- Job: the lower half of a clamp that holds a drone's arm tube to its bottom plate. Two clamps, 48 mm between centres, hold each arm.
- Datum: the tube's axis. The plate's upper face lies 26 mm below it.
- Tube: 40 mm outside, 1.5 mm wall.
- Upper half: a separate part with two M4 screws, 25 mm either side of the axis, which reach 9 mm below it.
- Plate: 3 mm thick, with M4 × 12 screws from below on the same two lines.
- In the clamp nearer the middle, a 4 × 8 mm dowel must enter a hole in the tube's underside and set the arm's roll and reach.
- The two halves must close on the tube before they meet.
- Load: 147 N of thrust at the arm's far end pulls the outer clamp up with 1.8 kN and presses the inner one down with 1.7 kN.
- Eight per aircraft, 960 a year, outdoors.

Both pairs of screws lie on the same lines, so I tap each hole M4 right through. The plate's screw takes 9 mm of it from below and the clamp's screw nearly 9 mm from above, and they never meet. At 1.8 kN each clamp screw carries 0.9 kN.

The block is milled from 6061-T6 flat bar, 60 mm wide and 14 mm along the tube. That width leaves 3 mm of metal on each side of the holes. Its upper face stops 0.3 mm short of the tube's axis, so the screws grip the tube and not the other half.

Between tube and plate there are 6 mm of metal. A 3.97 mm reamed hole through them holds the dowel tight, and the dowel's last 2 mm pass the tube's 1.5 mm wall. Only the inner clamp needs it, but I ream all eight alike, so there is one part to make and stock.

CAD program (build123d, mm):

```python
"""Root saddle."""

from build123d import *

UP = (Align.CENTER, Align.CENTER, Align.MIN)
CUT = Mode.SUBTRACT
SIDES = (-1, 1)
LEAD_IN = 0.5
DOWEL_PRESS = 3.97
CLAMP_W, CLAMP_H, CLAMP_T, CLAMP_GAP, CLAMP_HOLE = 60, 26, 14, 0.3, 25  # tightened to 1.2 N m, which leaves the tube at two thirds of its yield under full thrust
TUBE_D = 40
ALONG_Y = Rot(-90, 0, 0)


def root_clamp_outline():
    with BuildSketch() as outline:
        with Locations((0, (CLAMP_H + CLAMP_GAP) / 2)):
            Rectangle(CLAMP_W, CLAMP_H - CLAMP_GAP)
        Circle(TUBE_D / 2, mode=CUT)
        chamfer([v for v in outline.vertices() if abs(v.X) > CLAMP_HOLE], LEAD_IN)
    return outline.sketch


def root_clamp(hole):
    """Half a tube clamp, lying flat: the tube's axis is z, the plate bears on its +y face."""
    with BuildPart() as half:
        extrude(root_clamp_outline(), amount=CLAMP_T / 2, both=True)
        with Locations(*(Pos(s * CLAMP_HOLE, 0, 0) * ALONG_Y for s in SIDES)):
            Cylinder(hole / 2, CLAMP_H, align=UP, mode=CUT)
    return half.part


with BuildPart() as saddle:
    add(root_clamp(4))  # tapped M4 through
    with Locations(ALONG_Y):  # in each inner saddle a dowel sets the arm's roll and reach
        Cylinder(DOWEL_PRESS / 2, CLAMP_H, align=UP, mode=CUT)

result = saddle.part
```
